We need the driven pulley for a robot's wrist joint. A 16-tooth motor pulley drives it at 2:1 through an HTD belt, 5 mm pitch and 9 mm wide, which pulls on the shaft with about 90 N.

Datum: the outer face of the shaft's outer bearing; plus is outward.
- Two bearings 8 × 22 × 7, centred at −3.5 and −13.5. The inner ring is 12.5 mm across, and your part locates against it.
- The bearings sit in a fixed boss 30 mm across, whose rim is at +1.5. The casting around the boss is flat at −10.
- The shaft is 8 mm and ends at +7.5, with an M3 thread for a screw and a 12 mm washer. A 3 × 3 key lies from +0.5 to +6.5.
- The belt runs from −5.25 to +3.75 and is guided at the motor.
- Nothing may reach beyond 29 mm from the axis.

Peak torque 0.9 N·m, up to 2,700 rpm, reversing. Keep the bearing load low. 300 a year.

The belt runs around the bearing boss, so the pulley has to be a bell: teeth outside, boss inside, and a web across the front. This keeps the bearing load low. The belt's middle is 12.75 mm from the inner bearing, so the outer one carries 90 × 12.75 / 10 = 115 N. A plain pulley in front of the boss would put at least 175 N on it.

The ratio gives 32 teeth, from −7 to +4.5. The bell's 36 mm bore clears the boss by 3 mm all round, and its 3 mm web clears the rim by 1.5 mm. A 12.5 mm hub inside touches only the bearing's inner ring. The hub ends at +8, half a millimetre past the shaft, so the washer clamps it.

One flange, 56 mm across, closes the front. The back is open, so the pulley slides on with the belt.

Loads are small, so it is 6061-T6: turned, then recessed and grooved on the mill, with a broached keyway.

CAD program (CadQuery, mm):

```python
"""Pitch pulley. z = 0 is the toothed side of its flange, 4.5 outward of the bearing's face, and z points inward, toward the bearings."""

import math
import cadquery as cq

LEAD_IN = 0.5
KEYWAY = {3: (1.8, 1.4), 5: (3, 2.3), 6: (3.5, 2.8)}  # DIN 6885: depth in the shaft, in the hub
SHAFT, KEY = 8, 3
BELT_PITCH = 5
PITCH_LINE = 0.57
GROOVE_W = 3.2
GROOVE_DEPTH = 2.2
PITCH_TEETH = (16, 32)


def keyway(bore, key, z0, z1):
    """The slot in a hub, toward +x."""
    return cq.Workplane("XY", origin=(0, 0, z0)).box(bore / 2 + KEYWAY[key][1], key, z1 - z0, centered=(False, True, False))


def bored(bore, z0, z1):
    """The bore that closes a profile, from z1 back to z0, with a lead-in at both ends."""
    return [(bore / 2 + LEAD_IN, z1), (bore / 2, z1 - LEAD_IN), (bore / 2, z0 + LEAD_IN), (bore / 2 + LEAD_IN, z0)]


def tip_radius(teeth):
    return teeth * BELT_PITCH / math.tau - PITCH_LINE


def grooves(teeth, width):
    floor = tip_radius(teeth) - GROOVE_DEPTH + GROOVE_W / 2
    return cq.Workplane("XY").polarArray(floor + 2, 0, 360, teeth).slot2D(4 + GROOVE_W, GROOVE_W).extrude(width)


def flange_radius(teeth):
    return round(tip_radius(teeth) + 3)


def toothed(teeth, width):
    """The part of a pulley's profile from the back of its flange to the end of its teeth."""
    r = tip_radius(teeth)
    return [(flange_radius(teeth), -1.5), (flange_radius(teeth), 0), (r, 0), (r, width - LEAD_IN), (r - LEAD_IN, width)]


PULLEY_W = 11.5
BELL_D, BELL_WEB, BELL_HUB = 36, 1.5, (-3.5, 4.5)
BELL_HUB_D = 12.5
PITCH_PULLEY = [
    (8, BELL_HUB[0]),
    (8, -1.5),
    *toothed(PITCH_TEETH[1], PULLEY_W),
    (BELL_D / 2, PULLEY_W),
    (BELL_D / 2, BELL_WEB),
    (BELL_HUB_D / 2, BELL_WEB),
    (BELL_HUB_D / 2, BELL_HUB[1]),
    *bored(SHAFT, *BELL_HUB),
]

result = (
    cq.Workplane("XZ")
    .polyline(PITCH_PULLEY)
    .close()
    .revolve(360, (0, 0, 0), (0, 1, 0))
    .cut(grooves(PITCH_TEETH[1], PULLEY_W))
    .cut(keyway(SHAFT, KEY, *BELL_HUB))
)
```
